The upper bearing of a 36,000 rpm vacuum pump is fed with oil, and this cover must keep that oil from the rotor just above. Heights count from the top face of the bearing housing, which is 60 mm across with a 37.2 mm bore. The bearing's outer ring ends at −5 mm. On it lies a wave spring, 31 to 36.6 mm across, which gives its 60 N when pressed to 2 mm. Through the middle runs a 24 mm sleeve with an oil-throwing disc, 30.5 mm across, from 0 to +2. The rotor's hub turns above +11.5, inside a 64 mm recess. Everything here is at fore-vacuum. Quantity: 400 a year.

Two jobs fix the inside: pressing the spring and turning the oil back. A 37.15 mm nose reaches 3 mm into the housing, which leaves the spring exactly 2 mm. The nose's 32 mm bore surrounds the disc with 0.75 mm to spare, and a roof 1 mm above the disc turns the thrown oil down into the bearing.

Above the roof the throat closes to 24.8 mm, 0.4 mm from the sleeve, with two grooves 1.5 mm wide as a labyrinth. Nothing rubs, so nothing wears at this speed.

The flange is 6 mm thick with four M4 screws on a 51 mm circle. Their heads end at +10, level with the central boss and 1.5 mm below the hub. I turn it from 304, nose and throat in one chucking, so that the small gap stays even.

CAD program (build123d, mm):

```python
"""Gland. Presses the wave spring, turns the slinger's oil down into the bearing, and closes round the slinger with a labyrinth."""

from collections import namedtuple
from build123d import *

Thread = namedtuple("Thread", "d pitch core clear depth")
M4 = Thread(4, 0.7, 3.3, 4.5, 10)
FIT = 0.05
LEG_H = 71
FOOT_H = 10
FOOT_SUNK = 4
CHASSIS_H = 35
GAP = 1
BEARING_W = 9
BEARING_SEAT = 37.2
BEARING_SHOULDER = 32
UPPER_BEARING = 195
SPRING_H = 2
HOUSING_NECK = 60
HOUSING_H = 174
GLAND_T, GLAND_H, GLAND_BOSS, GLAND_PCD, GLAND_THROAT, LABYRINTH_W = 6, 10, 40, 51, 24.8, 1.5
LABYRINTH = [(GLAND_THROAT + 3, z, z + LABYRINTH_W) for z in (4.5, 7.5)]  # diameter, from, to
SLINGER_D = 24
SLINGER_AT = 5
SLINGER_T = 2
LEG_Z = FOOT_H - FOOT_SUNK
CHASSIS_Z = LEG_Z + LEG_H
BODY_Z = CHASSIS_Z + CHASSIS_H
GLAND_Z = BODY_Z + HOUSING_H
SLINGER_Z = CHASSIS_Z + UPPER_BEARING + BEARING_W
FLIP = Rot(180, 0, 0)


def circle(pcd, count, start=0, z=0, under=False):
    """Places on a bolt circle; their z points out of the face."""
    return [Pos(0, 0, z) * place * (FLIP if under else Location()) for place in PolarLocations(pcd / 2, count, start).local_locations]


GLAND_HOLES = circle(GLAND_PCD, 4, 45, HOUSING_H)


def section(*corners):
    """Half section through corners (diameter, z); a third number is a chamfer or, if negative, a radius."""
    with BuildSketch(Plane.XZ) as sketch:
        Polygon(*[(d / 2, z) for d, z, *_ in corners], align=None)
        for d, z, size in (corner for corner in corners if len(corner) == 3):
            (chamfer if size > 0 else fillet)(sketch.vertices().sort_by_distance((d / 2, z, 0))[0], abs(size))
    return sketch.sketch


def ring(d0, d1, z0, z1):
    bore, outside = sorted((d0, d1))
    return section((bore, z0), (outside, z0), (outside, z1), (bore, z1))


def through(places, d):
    with Locations(*[(place.position.X, place.position.Y) for place in places]):
        Hole(d / 2)


nose, roof, spigot = SLINGER_Z + SPRING_H - GLAND_Z, SLINGER_Z + SLINGER_AT + SLINGER_T + GAP - GLAND_Z, BEARING_SEAT - FIT
with BuildPart() as gland:
    revolve(section((BEARING_SHOULDER, nose), (spigot, nose, 0.3), (spigot, 0), (HOUSING_NECK, 0, 0.5), (HOUSING_NECK, GLAND_T, 0.5),
                    (GLAND_BOSS, GLAND_T), (GLAND_BOSS, GLAND_H, 0.5), (GLAND_THROAT, GLAND_H), (GLAND_THROAT, roof), (BEARING_SHOULDER, roof)))
    for groove in LABYRINTH:
        revolve(ring(SLINGER_D, *groove), mode=Mode.SUBTRACT)
    through(GLAND_HOLES, M4.clear)

result = gland.part
```
